An axial pump moves 12,000 m³/h of sandy seawater downward at 465 rpm, turning anticlockwise seen from above. This is its rotor. Heights are from the hub's lower face.

- Shaft: 85 mm, with two 22 x 14 x 125 keys. It offers a seat from 0 to 140 mm, between a sleeve above and a 130 mm washer below.
- Surrounding ring: 956 mm bore, from 60 mm below to 213 mm above. The tip gap should be 2 to 4 mm.
- Above, a fixed seal housing of 180 mm diameter begins at 150 mm and widens to 230 mm at 215 mm. The column over it is 356 mm.
- Below, a fixed cone about 380 mm across begins 15 mm down.
- Load: 28 kN of thrust, and 4.5 kN m at stall.
- Sand must not pack round the seal.
- Two are needed a year.

For two a year with twisted blades, I choose a sand casting, in bronze for seawater.

The hub is 380 mm across, to carry on the line of the cone below. It is a cup, 210 mm high, that surrounds the seal housing. Its wall tapers from 36 mm at the web to 26.5 mm at the rim, with 1.5 degrees of draft. Eight 20 mm holes through the wall sling out sand, and eight 14 mm holes drain the web.

Between hub and ring the water moves at 3.33 / 0.60 = 5.5 m/s. Four blades of 920 mm pitch would advance 7.1 m/s at 465 rpm, which leaves a margin for slip. Along the axis they are up to 37 mm thick at the root and 16 mm at the tip, with 10 mm fillets at the hub.

The tips are machined to 950 mm, for a 3 mm gap. The boss is bored and broached for two keys, because bronze would be heavily loaded by one. The finished impeller is balanced.

CAD program (CadQuery, mm):

```python
"""Right impeller. It turns anticlockwise, seen from above; its tips are machined, and it is balanced to G6.3."""

import math
import cadquery as cq

IMPELLER_D, BLADES, BLADE_PITCH, BLADE_WRAP = 950, 4, 920, 68
BLADE_ROOT_T, BLADE_TIP_T, BLADE_EDGE_T, BLADE_FILLET = 38, 16, 8, 10  # measured along the axis
HUB_D, HUB_H, HUB_WALL, HUB_WEB, HUB_BOSS_D, HUB_BOSS_H, HUB_BORE, DRAFT = 380, 210, 32, 28, 156, 140, 85, 1.5  # the wall feeds the blades' roots from the risers
HUB_DRAIN_D, HUB_DRAIN_PCD, SAND_HOLE_D, SAND_HOLE_Z = 14, 240, 20, 40
KEY_W = 22
KEY_RISE = 5.4
LEAD_IN = 1


def sin(angle):
    return math.sin(math.radians(angle))


def cos(angle):
    return math.cos(math.radians(angle))


def tan(angle):
    return math.tan(math.radians(angle))


def blade_sections():
    """Radial sections of a helical blade, thickest in the middle and at the root."""
    root, tip, wires = HUB_D / 2 - HUB_WALL / 2, IMPELLER_D / 2 + 5, []
    for k in range(9):
        turn, full = BLADE_WRAP * (k / 8 - 0.5), 1 - (k / 4 - 1) ** 2
        z = HUB_H / 2 + BLADE_PITCH * turn / 360
        half = [(BLADE_EDGE_T + (t - BLADE_EDGE_T) * full) / 2 for t in (BLADE_ROOT_T, BLADE_TIP_T)]
        corners = [(root, z - half[0]), (tip, z - half[1]), (tip, z + half[1]), (root, z + half[0])]
        wires.append(cq.Wire.makePolygon([cq.Vector(r * cos(turn), r * sin(turn), h) for r, h in corners], close=True))
    return wires


def hub(bore):
    """The cup-shaped hub, with draft."""
    lean, inner = tan(DRAFT), HUB_D / 2 - HUB_WALL
    return (
        cq.Workplane("XZ")
        .polyline([
            (bore / 2, 0), (HUB_D / 2, 0), (HUB_D / 2 - HUB_H * lean, HUB_H), (inner, HUB_H), (inner - (HUB_H - HUB_WEB) * lean, HUB_WEB),
            (HUB_BOSS_D / 2 + (HUB_BOSS_H - HUB_WEB) * lean, HUB_WEB), (HUB_BOSS_D / 2, HUB_BOSS_H),
            (bore / 2 + LEAD_IN, HUB_BOSS_H), (bore / 2, HUB_BOSS_H - LEAD_IN)])
        .close()
        .revolve(360, (0, 0, 0), (0, 1, 0))
        .edges().filter(lambda e: abs(e.Center().z - HUB_WEB) < 0.01)
        .fillet(12)
    )


def at_blade_root(edge):
    """True for the edges where a blade meets the outside of the hub."""
    return all(
        HUB_D / 2 - HUB_WALL / 2 < math.hypot(p.x, p.y) < HUB_D / 2 + 1 and 1 < p.z < HUB_H - 1
        for p in (edge.startPoint(), edge.endPoint())
    )


def impeller_casting(bore):
    blade = cq.Workplane(obj=cq.Solid.makeLoft(blade_sections())).intersect(
        cq.Workplane("XY").circle(IMPELLER_D / 2).extrude(HUB_H)
    )
    casting = hub(bore)
    for k in range(BLADES):
        casting = casting.union(blade.rotate((0, 0, 0), (0, 0, 1), 360 * k / BLADES))
    return casting.edges().filter(at_blade_root).fillet(BLADE_FILLET)


impeller = impeller_casting(HUB_BORE)

# two keyways, for the bronze hub
impeller = impeller.cut(cq.Workplane("XY").rect(HUB_BORE + 2 * KEY_RISE, KEY_W).extrude(HUB_BOSS_H))

impeller = impeller.cut(
    cq.Workplane("XY")
    .polarArray(HUB_DRAIN_PCD / 2, 180 / (2 * BLADES), 360, 2 * BLADES)
    .circle(HUB_DRAIN_D / 2)
    .extrude(HUB_H)
)

# what settles in the hub's cup is slung out through the sand holes
sand_hole = cq.Workplane("YZ", origin=(HUB_D / 2, 0, SAND_HOLE_Z)).circle(SAND_HOLE_D / 2).extrude(-2 * HUB_WALL)
for k in range(2 * BLADES):
    impeller = impeller.cut(sand_hole.rotate((0, 0, 0), (0, 0, 1), 180 * k / BLADES))

result = impeller
```
